Two small driven wheels pull a robot vacuum over tile, laminate and boards. Their plastic rims need a grip. Datum: the rim's mid-plane on the axle.

- Rim: 23 mm across and 5.5 mm wide. Round its middle runs a ridge 0.5 mm high, 2.2 mm wide at the foot and 1 mm at the top.
- The axle is 14 mm above the floor. A fixed disc passes 15 mm above the axle, and a wall stands 3.1 mm inboard of the mid-plane.
- Each tyre carries 1.8 N and must pull with 0.6 N.
- The wheels also swing round on the spot, so the tyre is scrubbed sideways.
- No marks on light floors. No glue.
- With two in each robot, 200,000 are needed a year.

A pull of 0.6 N under 1.8 N asks for a friction of 0.33, which a soft thermoplastic elastomer gives on clean hard floors. TPE also moulds fast, at 200,000 a year.

The outside is moulded at 28 mm, set by the axle's height. The bore is 22.4 mm, so the tyre sits stretched by 0.6 mm, or 2.7%, and grips the rim by itself. TPE keeps its volume, so on the rim the outside grows to √(28² + 23² − 22.4²), or about 28.5 mm. The axle then rides up to 0.25 mm high, which is little for a soft tyre, and the disc above stays 0.75 mm clear. A groove inside takes the rim's ridge and holds the tyre against sideways scrubbing. TPE is soft enough to be stripped off the core over that groove.

The wall is 2.8 mm thick. The width equals the rim's 5.5 mm, which stays clear of the wall inboard. Both outer edges are rounded by 1.2 mm. That leaves about 3 mm of flat tread, which scrubs less than a full-width one when the wheels swing round.

The model, in CadQuery:

```python
"""Tyre."""

import cadquery as cq

WHEEL_D = 28
WHEEL_W = 5.5
RIM_D = 23
TYRE_STRETCH = 0.6

RIDGE = [(RIM_D / 2, -1.1), (RIM_D / 2 + 0.5, -0.5), (RIM_D / 2 + 0.5, 0.5), (RIM_D / 2, 1.1)]  # keeps the tyre on

half = WHEEL_W / 2
seat = [(r - TYRE_STRETCH / 2, z) for r, z in [(RIM_D / 2, -half), *RIDGE, (RIM_D / 2, half)]]

result = (
    cq.Workplane("XZ")
    .polyline([*seat, (WHEEL_D / 2, half), (WHEEL_D / 2, -half)])
    .close()
    .revolve(360, (0, 0, 0), (0, 1, 0))
    .edges(cq.selectors.RadiusNthSelector(-1))
    .fillet(1.2)
)
```
